A pump housing hangs against the inside of a parts washer's tank wall and shuts a window there, 158 x 52 mm with 3 mm corner radii, through which a closed switch box passes. The gasket keeps splashes of water-based cleaner from leaving between wall and housing, which six M4 studs pull together onto spacers 8 mm in diameter and 2 mm long. From the window's centre, the studs lie at 0 and ±70 mm across and ±34 mm up and down; the housing's back is flat for 87.6 mm to either side and ends 43 mm up, and the liquid stays 55 mm below. Plan for 3,000 a year.

Only splashes reach this joint, so a soft frame will do: closed-cell nitrile foam, which takes up no cleaner. It is 3 mm thick, and the spacers stop its squeeze at 2 mm, one third, however hard the nuts are tightened.

The opening repeats the window, 158 x 52 mm, so no foam hangs in the way of the switch box. The outside is 175.2 mm wide, exactly the flat part of the housing's back; any wider and the edges would lie over its bends, where nothing presses them.

Above and below the window the band is 16 mm wide. The six 8 mm holes for the spacers run along its middle and leave 4 mm of foam on either side, so the seal is not broken at a stud. This makes the frame 84 mm high. Its top edge stays 1 mm inside the housing's, and its lower edge 13 mm above the liquid.

The self-adhesive frame is flat, and a steel-rule die cuts outline, opening and holes together.

CAD program (build123d, mm):

```python
"""Window gasket. Keeps splashes in the tank; a spacer on each stud stops the squeeze."""

from build123d import *

THIN = 1.2
HOUSING_W = 180
GASKET_T = 3
GASKET_STOP_D = 8
WINDOW_W = 158
WINDOW_H = 52
WINDOW_BAND = 16
HANGERS = GridLocations(70, WINDOW_H + WINDOW_BAND, 3, 2).locations
outside = (HOUSING_W - 4 * THIN, WINDOW_H + 2 * WINDOW_BAND)
inside = (WINDOW_W, WINDOW_H)
holes = HANGERS

with BuildPart() as frame:
    with BuildSketch():
        RectangleRounded(*outside, 1)
        RectangleRounded(*inside, 3, mode=Mode.SUBTRACT)
        for hole in holes:
            with Locations(hole):
                Circle(GASKET_STOP_D / 2, mode=Mode.SUBTRACT)
    extrude(amount=GASKET_T)

result = frame.part
```
